- Keeps a battery pack from rattling in a robot vacuum that bumps into furniture and drops off door sills.
- The pack lies flat in its bay: 56 mm wide, 70 long, 19 high, 150 g. Its two long sides are fully rounded (radius 9.5), so the flat top is only 37 mm wide.
- Ribs carry the pack from below. Between its top and the bay's flat roof there is 1.5 mm.
- The pack must be held down with several times its own weight of 1.5 N, yet the bay must close by hand.
- Temperature up to about 45 °C while charging.
- One per robot, 100,000 a year.

A 1.5 mm gap with the tolerances of a wrapped pack calls for something soft. I use foam sheet 2 mm thick, squeezed by 0.5 mm or a quarter, which leaves travel for a taller pack and still presses on a lower one.

The pad measures 34 x 56 mm. At 34 mm it stays on the 37 mm flat and does not hang over the rounded sides; lengthwise it stops 7 mm short of each end. Soft foam that needs about 5 kPa at this squeeze gives 1,900 mm² x 5 kPa = 9.5 N, six times the pack's weight, and a hand closes the bay easily.

Corners have a 3 mm radius so that they do not peel. It is glued to the roof, where it stays during a battery change. A steel-rule die cuts it from sheet in one stroke.

The part in FreeCAD (millimetres):

```python
"""Battery pad."""

import FreeCAD as App
import Part
from FreeCAD import Vector


def centred(length, width, height, r):
    body = Part.makeBox(length, width, height, Vector(-length / 2, -width / 2, 0))
    corners = [e for e in body.Edges if abs(e.BoundBox.ZLength - height) < 1e-3]
    return body.makeFillet(r, corners)


pad = centred(34, 56, 2, 3)

result = pad
Part.show(result)
```
